When a medium burner is turned right down, its gas passes only through this screw, which sets the low flame: 0.4 to 0.6 kW. The full flame is 1.85 kW through a 0.95 mm injector further on, at 20 mbar.

The screw sits upright in an aluminium tap. Depths from the tap's top face: a 5 mm bore to 7 mm, an M3 x 0.5 thread to 12 mm, then a 2.5 mm hole to 15.5 mm, which ends in a 118 degree drill point. Gas arrives from the side at 14.5 mm and leaves through a 1.5 mm hole down the axis. None may escape upward; a 3.2 x 1 mm O-ring is available.

A fitter replaces the screw from above when converting the hob to bottled gas, and nothing may need adjusting. It mustn't stand above the face. Each hob has two, so 200,000 a year.

With no adjustment allowed, the flame must depend on a drilled hole and not on how far the screw is turned. The screw is therefore driven home, and its cone closes on the drill point round the outlet. Gas can then pass only through the screw: in by a 0.8 mm cross hole at 14.5 mm, and down a 0.5 mm orifice.

The orifice and the 0.95 mm injector share the pressure, so the flow is 1/√(1 + (0.95/0.5)⁴) = 27 per cent of full, or 0.49 kW.

I turn it from C360 brass, which drills cleanly at this size. The neck is 1.9 mm thick and leaves the gas a path round it. The 4.9 mm head starts 0.7 mm above the step in the bore, so the cone seats first. A groove 3.35 mm across squeezes the O-ring by 17.5 per cent in the 5 mm bore. The head ends flush, with a driver slot 1 mm wide.

The part in CadQuery (millimetres):

```python
"""Semi-rapid bypass screw. Heights are from the axis of the gas rail under the tap; the tap's top face is at z = 34.5."""

import cadquery as cq

SEMI_BYPASS = 0.5
BODY_TOP = 34.5
LOW_Z = 20
BYPASS_BORE = 5
BYPASS_SEAT = 19
BYPASS_RING_Z = 30.2
BYPASS_CROSS_D = 0.8

BYPASS_TIP = BYPASS_SEAT - 0.39  # its cone lies in the seat that the tap drill's point leaves
BYPASS_PROFILE = [(0.6, BYPASS_TIP), (0.95, BYPASS_TIP + 0.21), (0.95, 22.85), (1.5, 23.4), (1.5, 26.7), (1.15, 26.7), (1.15, 28.2), (2.45, 28.2), (2.45, BODY_TOP)]
RING_GROOVE_D, RING_GROOVE_W, DRIVER_SLOT = 3.35, 1.3, 1


def make_bypass_screw(bypass):
    """Screwed home, its orifice alone meters the low flame. For bottled gas it is changed with the injector, through the top, with knob and seal pulled off."""
    screw = (
        cq.Workplane("XZ")
        .polyline([(0, BYPASS_TIP), *BYPASS_PROFILE, (0, BODY_TOP)])
        .close()
        .revolve(360, (0, 0), (0, 1))
    )
    orifice = cq.Workplane("XY", origin=(0, 0, BYPASS_TIP)).circle(bypass / 2).extrude(LOW_Z - BYPASS_TIP)
    cross = cq.Workplane("YZ", origin=(0, 0, LOW_Z)).circle(BYPASS_CROSS_D / 2).extrude(BYPASS_BORE / 2, both=True)
    ring_groove = (
        cq.Workplane("XY", origin=(0, 0, BYPASS_RING_Z))
        .circle(BYPASS_BORE / 2)
        .circle(RING_GROOVE_D / 2)
        .extrude(RING_GROOVE_W / 2, both=True)
    )
    driver_slot = cq.Workplane("XY", origin=(0, 0, BODY_TOP)).box(DRIVER_SLOT, BYPASS_BORE, 2 * DRIVER_SLOT)
    return screw.cut(orifice).cut(cross).cut(ring_groove).cut(driver_slot)


result = make_bypass_screw(SEMI_BYPASS)
```
